Each lamp flap of a disinfection robot needs a piece that carries its two ultraviolet tubes and throws their light out. Three flaps a robot make 1,200 a year.

Datum: the flap's upright turning axis at mid-height. The tubes lie on the minus x side, the flap's skin on the plus side.
- Tubes: 26 mm across, axes at x = -24, y = ±24. Their holders stand 20 mm from foot to tube axis and are 26 mm wide. Each takes an M3 screw 224.8 mm above or below the middle, with a 2.5 mm lead 8 mm beside it, toward plus y at the upper ends and minus y at the lower.
- Ballast: 18 × 36 × 150 mm, 150 g, behind the piece at y = 0; M3 screws at heights ±68.
- End plates: inner faces at heights ±322.5, M4 threads at x = 9, y = ±30.
- Skin's inside: x = 25 at the middle, 12 at y = ±74.

The flap turns half a turn at 30 degrees a second.

Bare aluminium reflects 254 nm light well, which steel and most white plastics don't. So the carrier is itself the mirror: 1.5 mm bright 1050-H14, laser-cut and bent.

The holders set the flat's face at x = -4. It is 92 mm wide, enough for both holders. Beyond it a wing on each side leans forward by about 23 degrees and ends at y = ±74. The wings turn side light outward and stiffen 639 mm of soft sheet along its length.

Two tabs at each end, 24 mm wide, bend backward onto the end plates, out of the light. Their 4.5 mm holes take the M4 screws. The body stops 3 mm short of the plates, so only the tabs bear.

The ballast sits on the back and ends at x = 15.5, clear of the skin. Holes of 4 mm under the holders bring the leads straight through to it. Square laser-cut edges could cut a lead's insulation and put the tubes' starting voltage on the mirror, so both edges of each of these four holes are rounded by 0.5 mm. A form countersink does it in the flat blank, before bending.

The model, in CadQuery:

```python
"""Flap reflector. The flap's backbone: two tubes in front, their ballast behind."""

import math

import cadquery as cq

CLEAR = {3: 3.4, 4: 4.5, 5: 5.5, 6: 6.6}
DECK_T = 6
MID_Z = 396
TOP_Z = 1071
PIVOT_FLANGE = (34, 4)
END_T = 6
END_TAB = (9, 30)
FLAP_MIRROR, FLAP_MIRROR_T, FLAP_TUBE_Y = [(-15, 74), (-3.25, 46)], 1.5, 24
TUBE_L = 437
HOLDER_T = 12
LEAD_Y = 8
LEAD_HOLE, LEAD_EDGE = 4, 0.5  # the hole, and the rounding that spares the lead's insulation
BALLAST_PITCH = 136
MID_TOP = MID_Z + DECK_T
FLAP_SPAN = (TOP_Z - MID_TOP) / 2
END_Z = FLAP_SPAN - 2 - PIVOT_FLANGE[1]


def about(size, middle=0):
    return (middle - size / 2, middle + size / 2)


FLAP_FACE = FLAP_MIRROR[1][0] - FLAP_MIRROR_T / 2


def trough(half):
    return half + [(x, -y) for x, y in reversed(half)]


def beside(offset):
    """Half the trough's section line, moved off the sheet's middle line."""
    (x0, y0), (x1, y1) = FLAP_MIRROR
    bend = math.atan2(x1 - x0, y0 - y1)
    return [
        (x0 + offset * math.cos(bend), y0 + offset * math.sin(bend)),
        (x1 + offset, y1 + offset * math.tan(bend / 2)),
    ]


def drills(d, places):
    """Drills through the flat of the sheet, at (y, z)."""
    return cq.Workplane("YZ", origin=(FLAP_FACE, 0, 0)).pushPoints(places).circle(d / 2).extrude(4)


t, top = FLAP_MIRROR_T, END_Z - END_T

# The inside radius of each bend is one thickness
mirror_sheet = (
    cq.Workplane("XY")
    .polyline(trough(beside(t / 2)) + trough(beside(-t / 2))[::-1])
    .close()
    .extrude(top - 2 * t, both=True)
    .edges("|Z").edges(">>X[-2]").fillet(t)
    .edges("|Z").edges(">X").fillet(2 * t)
)

tab_end = END_TAB[0] + 8
tab = (
    cq.Workplane("XZ")
    .polyline([
        (FLAP_FACE, top - 5),
        (FLAP_FACE, top),
        (tab_end, top),
        (tab_end, top - t),
        (FLAP_FACE + t, top - t),
        (FLAP_FACE + t, top - 5),
    ])
    .close()
    .extrude(12, both=True)
    .edges(cq.selectors.NearestToPointSelector((FLAP_FACE + t, 0, top - t))).fillet(t)
    .edges("|Y and <X and >Z").fillet(2 * t)
)
for y in about(2 * END_TAB[1]):
    place = tab.translate((0, y, 0))
    mirror_sheet = mirror_sheet.union(place).union(place.mirror("XY"))
mirror_sheet = mirror_sheet.cut(
    cq.Workplane("XY")
    .pushPoints([(END_TAB[0], y) for y in about(2 * END_TAB[1])])
    .circle(CLEAR[4] / 2)
    .extrude(END_Z, both=True)
)

mirror_sheet = mirror_sheet.cut(drills(CLEAR[3], [(0, z) for z in about(BALLAST_PITCH)]))

# For each lamp holder's screw and its lead
holder_z = TUBE_L / 2 + 0.3 + HOLDER_T / 2
holders = [(y, side) for y in about(2 * FLAP_TUBE_Y) for side in (1, -1)]
mirror_sheet = mirror_sheet.cut(drills(CLEAR[3], [(y, side * holder_z) for y, side in holders]))
mirror_sheet = mirror_sheet.cut(
    drills(LEAD_HOLE, [(y + side * LEAD_Y, side * holder_z) for y, side in holders])
)

# Only the lead holes have this radius; they are rounded on both faces
mirror_sheet = (
    mirror_sheet.edges("%CIRCLE")
    .filter(lambda e: abs(e.radius() - LEAD_HOLE / 2) < 0.01)
    .fillet(LEAD_EDGE)
)

result = mirror_sheet
```
